- Drives a small gripper from a standard servo.
- Datum: top face of the gripper's 3 mm base plate.
- Servo spline, below the plate: 25 teeth, 5.9 mm across, from -7.5 (its shoulder) to -3.5 mm, with an M3 thread in its end.
- The plate has a 9 mm hole on the same axis, which should keep the pinion centred.
- Meshes with a 28-tooth crank, module 1.25, 20 degrees, 28.125 mm away, its teeth 0.2 to 3.2 mm above the datum. Also with an idler of its own size, 21.25 mm away, 0.1 to 3.3 mm above.
- Torque: 0.4 N m steady, 1.1 N m at stall, both ways.
- Unlubricated, open to classroom dust; 1,000 a year.

The centre distance fixes the teeth: 2 × 28.125 / 1.25 − 28 = 17. At stall the teeth carry 1,100 / 10.6 = 104 N. With 2.7 mm of face in mesh that bends them at about 100 MPa, easy for 7075 and lighter than steel. The blank is turned, then hobbed and broached, and hard anodised against dry wear.

The gear is 3.2 mm wide and starts 0.5 mm above the plate, so it never rubs there. An 8.9 mm hub reaches 8 mm down through the plate's hole and lands on the spline's shoulder. The hole is only 0.1 mm larger, so the plate shares the teeth's side push once the shaft gives by 0.05 mm.

The spline is broached 4.3 mm deep into a 5.3 mm pilot bore. The bore goes 6 mm deep, which leaves room for the broach's chips. A 3.2 mm hole takes the centre screw.

CAD program (CadQuery, mm):

```python
"""Servo pinion."""

import math
import cadquery as cq

M3_HOLE = 3.2
PLATE = 3
CHAMFER = 0.3
SPLINE_D = 5.9
SPLINE_ROOT = 5.4
SPLINE_TEETH = 25
MODULE = 1.25
PINION_TEETH = 17
BACKLASH = 0.12
PRESSURE_ANGLE = 20
PINION_X = MODULE * PINION_TEETH / 2
GEAR_W = 3.2
PINION_HUB_D = 8.9
PINION_FOOT = -6
PINION_Z = PLATE / 2 + 0.5
PINION_HUB_L, SPLINE_L, SPLINE_PILOT, SPLINE_PILOT_L = PINION_Z - PINION_FOOT, 4.3, 5.3, 6


def polar(r, degrees):
    return r * math.cos(math.radians(degrees)), r * math.sin(math.radians(degrees))


def spline_points():
    return [polar((SPLINE_ROOT if k % 2 else SPLINE_D) / 2, k * 180 / SPLINE_TEETH) for k in range(2 * SPLINE_TEETH)]


def flank(teeth):
    """Three points of the involute beside the gap that lies on +x, from the base circle to past the tips."""
    pitch_r, pressure = MODULE * teeth / 2, math.radians(PRESSURE_ANGLE)
    base_r, involute = pitch_r * math.cos(pressure), lambda a: math.tan(a) - a
    half = (math.pi * MODULE / 2 + BACKLASH) / (2 * pitch_r) - involute(pressure)
    return [polar(r, math.degrees(half + involute(math.acos(base_r / r)))) for r in (base_r, pitch_r, pitch_r + 1.2 * MODULE)]


def tooth_gap(teeth):
    """One gap: a hob leaves a flat root."""
    points = flank(teeth)
    mirrored = [(x, -y) for x, y in points]
    (foot_x, foot_y), root = points[0], MODULE * (teeth / 2 - 1.25)
    return (
        cq.Workplane("XY")
        .moveTo(*points[0])
        .threePointArc(points[1], points[2])
        .lineTo(*mirrored[2])
        .threePointArc(mirrored[1], mirrored[0])
        .lineTo(root, -foot_y * root / foot_x)
        .lineTo(root, foot_y * root / foot_x)
        .close()
        .extrude(GEAR_W)
    )


def pinion_gear():
    """A tooth points along +x."""
    gap = tooth_gap(PINION_TEETH).val()
    gaps = cq.Workplane("XY").polarArray(0, 180, 360, PINION_TEETH).eachpoint(lambda loc: gap.moved(loc))
    return cq.Workplane("XY").circle(PINION_X + MODULE).extrude(GEAR_W).cut(gaps)


def make_servo_pinion():
    """z = 0 is the gear's underside, 0.5 mm above the base plate's top face. The hub is piloted in the plate, and reaches through it onto the 25T servo spline."""
    floor, r = SPLINE_PILOT_L - PINION_HUB_L, SPLINE_PILOT / 2
    hub = cq.Workplane("XY").circle(PINION_HUB_D / 2).extrude(-PINION_HUB_L).faces("<Z").edges().chamfer(CHAMFER)
    pilot = (
        cq.Workplane("XZ")
        .polyline([(0, -PINION_HUB_L), (r, -PINION_HUB_L), (r, floor), (0, floor + r / math.tan(math.radians(59)))])
        .close()
        .revolve(360, (0, 0, 0), (0, 1, 0))
    )
    spline = cq.Workplane("XY", origin=(0, 0, -PINION_HUB_L)).polyline(spline_points()).close().extrude(SPLINE_L)
    return (
        pinion_gear()
        .union(hub)
        .cut(pilot)
        .cut(spline)
        .faces(">Z")
        .workplane(origin=(0, 0, 0))
        .hole(M3_HOLE)
    )


result = make_servo_pinion()
```
